Design the pawl that keeps a car door latch's fork shut; 180,000 a year.

Origin is the axis of its 8 mm pin, x and y in its plane. The fork is 4 mm thick and lies in the same plane. Its flat locking face starts at (-17.4, 1.4) and runs up at 79.5°. It presses with up to 6.0 kN, and the load must not turn the pawl out.

A 2 mm link slides 0.35 mm above the pawl's top face. The link's end face, at x = -17.7 from y = -27 to -17.7, moves about 8 mm toward +x and must turn the pawl at least 13° anticlockwise. The link's plate covers the area to the left of that face, and its edge must never catch the pawl.

At rest the pawl leans on a 9 mm rubber ring at (-20.6, -9.8). A spring's 1.2 mm hook pushes it there from (-2.6, -15.1).

We have no fine blanking. Greased, damp, 100,000 cycles.

A load that must not turn the pawl has to pass through its pin. I make the locking face an arc of 17.35 mm radius about the bore; the fork's flat then touches it where the normal runs through the axis. On 4 mm of width, 6.0 kN gives about 1,760 MPa of contact pressure, so the pawl is 42CrMo4 at 44 HRC.

It is blanked with 0.1 mm of stock. After hardening, only the 8.15 mm bore and the arc are ground, and a zinc flake coat follows.

An arm runs from the 7.5 mm radius hub to a 5 mm stud at (-14.5, -19), 0.7 mm clear of the link. The stud is half sheared out of the plate by 2.4 mm, enough to meet the link's full thickness without a separate pin. Beside it a heel reaches to (-24.5, -17). It stays under the link at any lift, so their edges cannot meet and hang. The arm's two flanks meet the rubber ring and the spring's hook.

The part in FreeCAD (millimetres):

```python
"""Pawl."""

from math import acos, atan2, cos, degrees, dist, radians, sin
import FreeCAD as App
import Part
from FreeCAD import Vector


def polar(r, angle, centre=(0, 0)):
    return centre[0] + r * cos(radians(angle)), centre[1] + r * sin(radians(angle))


fork_t = 4
bore_play = 0.15
pawl_at = (26.5, 38.5)
pawl_stud_at = (12, 19.5)
pawl_reach, pawl_hub, pawl_stud_d, pawl_stud_h = 17.35, 7.5, 5, 2.4
heel_at, heel_r, heel_root = (2, 21.5), 2.5, (11.7, 18.3)
pin_d = 8


def off(point, centre):
    return point[0] - centre[0], point[1] - centre[1]


def belt(a, ra, b, rb):
    """A plate bounded by two circles (centre, radius) and their outer tangents."""
    way = degrees(atan2(b[1] - a[1], b[0] - a[0]))
    spread = degrees(acos((ra - rb) / dist(a, b)))
    a1, a2, a3 = [Vector(*polar(ra, t, a), 0) for t in (way + spread, way + 180, way - spread)]
    b1, b2, b3 = [Vector(*polar(rb, t, b), 0) for t in (way - spread, way, way + spread)]
    outline = [
        Part.Arc(a1, a2, a3).toShape(),
        Part.LineSegment(a3, b1).toShape(),
        Part.Arc(b1, b2, b3).toShape(),
        Part.LineSegment(b3, a1).toShape(),
    ]
    return Part.Face(Part.Wire(outline)).extrude(Vector(0, 0, fork_t))


def upright(shape):
    """The edges that run along Z."""
    return [e for e in shape.Edges if abs(e.Vertexes[0].Z - e.Vertexes[-1].Z) > 0.001]


def gap(point, edge):
    """Distance in plan from a point to the middle of an edge."""
    return dist(point, (edge.CenterOfMass.x, edge.CenterOfMass.y))


stud_at = off(pawl_stud_at, pawl_at)
heel = off(heel_at, pawl_at)  # it stays under the link at any lift, so that their edges never meet

nose = [(0, pawl_hub), (-20, 4.8), (-20, -1.8), (-10, -2.5), (-4, -7), (0, 0)]
outline = Part.makePolygon([Vector(x, y, 0) for x, y in nose + nose[:1]])
part = Part.Face(outline).extrude(Vector(0, 0, fork_t))
part = part.common(Part.makeCylinder(pawl_reach, fork_t))  # the locking face is an arc about the pin
part = part.makeFillet(0.8, [e for e in upright(part) if e.CenterOfMass.x < -15])

part = part.fuse(belt((0, 0), pawl_hub, stud_at, 5.6)).removeSplitter()
part = part.makeFillet(3, [min(upright(part), key=lambda e: gap((-9, -3), e))])

# the corners where the heel leaves the arm
part = part.fuse(belt(off(heel_root, pawl_at), 3.8, heel, heel_r)).removeSplitter()
part = part.makeFillet(2, [e for e in upright(part) if 5 < gap(heel, e) < 9])

part = part.cut(Part.makeCylinder((pin_d + bore_play) / 2, fork_t))

# the stud is sheared half out of the plate
stud = Part.makeCylinder(pawl_stud_d / 2, pawl_stud_h, Vector(*stud_at, 0))
result = part.cut(stud).fuse(stud.translated(Vector(0, 0, fork_t)))
Part.show(result)
```
